- The wheel that turns a rubber track at its front lower corner and meets kerbs first.
- Datum: the belt's middle plane, z inward, in mm.
- A rubber tyre is moulded onto it: 236 outside, 216 inside, 76 wide, centred at z 0.
- The belt's guide horns stand at z 44 to 52 on both sides, 18 high, and need 5 of radial room.
- The axle comes from the inner side; its tip is at z -35. Two bearings, 52 outside and 15 wide, sit 29 apart about z 0. A 52 bore circlip and a 52 x 7 seal follow, inside z 41.
- The arm begins at z 75. Outward, stay within the belt's edge at z -120.
- Grease goes in from outside through an M12 plug.
- Worst blow: 20 kN at the rim from a kerb.
- Mud, stones, water. 120 a year; low mass.

Only the inner side needs an opening, so I make the wheel a drum closed on its outer face. Mud can then reach the bearings past one seal only.

A hollow, ribbed shape in 120 pieces a year suits sand casting in A356, heat treated to T6. All hollows open inward with 1.1 degrees of draft.

The closed face lies at z -72 mm, far from the rim's inner edge. Ten ribs therefore join hub and rim up to z 32 mm and bear the rim under nearly all of the tyre. With them I estimate 150 MPa in the casting at the 20 kN blow.

Outside the tyre the drum steps down to 190 mm. The horns' tips run at a radius of 118 - 18 = 100 mm, which leaves them their 5 mm.

Both bearing seats are turned to 51.98 mm, a tight fit, because the outer rings turn under load. The face is 16 mm thick at its centre, to give the M12 grease plug enough thread.

CAD program (build123d, mm):

```python
"""Front roller."""

import functools
import math
from build123d import *

FRONT_ROLLER = (118, 95, 108, 72, 10, 32, 5, 4)
TYRE_W = 76
CAST_WALL, RIB_T, RIB_FILLET, DRAFT, PLUG_D, PLUG_BOSS = 4, 3.5, 2, 1.1, 12, 16
RIB_END, RIB_RAMP, RIB_LAND, RIB_TIP = 32, 45, 6, 3.1  # this roller's ribs run level at RIB_END; the other three shape only wheels with lower ribs
WHEEL_END = 41
WHEEL_HUB = 63
WHEEL_RELIEF = 45
WHEEL_LIP = 2
WHEEL_BEARING = (25, 52, 15)
BEARING_GAP = 29
WHEEL_SEAT = WHEEL_BEARING[1] - 0.02  # N7: the outer rings turn under the load
BEARING_END = BEARING_GAP / 2 + WHEEL_BEARING[2]
BORE_GROOVE, BORE_GROOVE_Z = (55, 2.15), BEARING_END + 0.1  # DIN 472, 52 x 2


def polar(r, angle, x=0, y=0):
    return x + r * math.cos(math.radians(angle)), y + r * math.sin(math.radians(angle))


def half_section(*corners):
    """Half section of a round piece from (diameter, z) corners. A third figure chamfers the corner, or rounds it if negative."""
    with BuildSketch(Plane.XZ) as section:
        Polygon(*[(c[0] / 2, c[1]) for c in corners], align=None)
        for d, z, size in (c for c in corners if len(c) == 3):
            corner = section.vertices().sort_by_distance((d / 2, z, 0))[0]
            chamfer(corner, size) if size > 0 else fillet(corner, -size)
    return section.sketch


def lean(height):
    """What the draft adds to a diameter over that height."""
    return 2 * height * math.tan(math.radians(DRAFT))


@functools.cache
def wheel_casting(wheel, stock=0):
    """A ribbed drum, closed on its outer face. With stock: as it leaves the sand."""
    _, drum, seat, face, ribs, rib_top, rim_wall, face_wall = wheel
    lip, floor, top, tip = -TYRE_W / 2, face_wall - face, WHEEL_END + stock, RIB_TIP if rib_top < RIB_END else RIB_T
    outer, inner, rim = 2 * (seat + WHEEL_LIP), 2 * (drum - CAST_WALL), 2 * (seat - rim_wall)
    band = [(outer + lean(top - lip + CAST_WALL), top)] if stock else [(outer + lean(CAST_WALL), lip), (2 * seat, lip), (2 * seat, top, 1)]
    with BuildPart() as casting:
        revolve(half_section((0, -face), (2 * drum - lean(face + lip - CAST_WALL), -face, -4), (2 * drum, lip - CAST_WALL, -3), (outer, lip - CAST_WALL), *band,
                             (rim + lean(stock), top), (rim - lean(WHEEL_END - lip - 6), lip + 6), (rim - 14, lip), (inner, lip),
                             (inner - lean(lip - floor), floor, -3), (WHEEL_HUB + lean(WHEEL_END - floor), floor, -4), (WHEEL_HUB - lean(stock), top), (0, top)))
        for k in range(ribs):
            for start, end, z0, z1 in ((WHEEL_HUB / 2 - 2, drum - CAST_WALL / 2 - 1, floor - 1, lip), (WHEEL_HUB / 2 - 2, seat - CAST_WALL / 2 - 1, lip, RIB_END)):
                with BuildSketch(rib_plane(start, 360 * k / ribs)):
                    Polygon(*[(way * (tip + lean(RIB_END - z)) / 2, z) for way, z in ((-1, z0), (1, z0), (1, z1), (-1, z1))], align=None)
                extrude(amount=end - start)
        flanks = [face for face in casting.faces().filter_by(GeomType.PLANE) if abs(face.normal_at().Z) < 0.1]
        fillet([edge for face in flanks for edge in face.edges() if abs(edge.center().Z - RIB_END) > 0.01], RIB_FILLET)
        if rib_top < RIB_END:
            hub = [(WHEEL_HUB + lean(WHEEL_END - z), z) for z in (RIB_END, rib_top)]
            revolve(half_section(*hub, (rim - 2 * RIB_RAMP, rib_top), (rim - 2 * RIB_LAND, RIB_END)), mode=Mode.SUBTRACT)
    return casting.part


def rib_plane(r, angle):
    return Plane(polar(r, angle), x_dir=polar(1, angle + 90), z_dir=polar(1, angle))


def wheel_bore(floor):
    """Seat for two bearings, a circlip and a seal."""
    d, (groove, wide) = WHEEL_SEAT, BORE_GROOVE
    return half_section((0, floor), (WHEEL_RELIEF, floor), (WHEEL_RELIEF, -BEARING_END), (d, -BEARING_END), (d, BORE_GROOVE_Z), (groove, BORE_GROOVE_Z),
                        (groove, BORE_GROOVE_Z + wide), (d, BORE_GROOVE_Z + wide), (d, WHEEL_END - 1), (d + 2, WHEEL_END), (0, WHEEL_END))


with BuildPart() as roller:
    add(wheel_casting(FRONT_ROLLER))
    revolve(wheel_bore(PLUG_BOSS - FRONT_ROLLER[3]), mode=Mode.SUBTRACT)
    Hole(PLUG_D / 2)  # tapped for the grease plug

result = roller.part
```
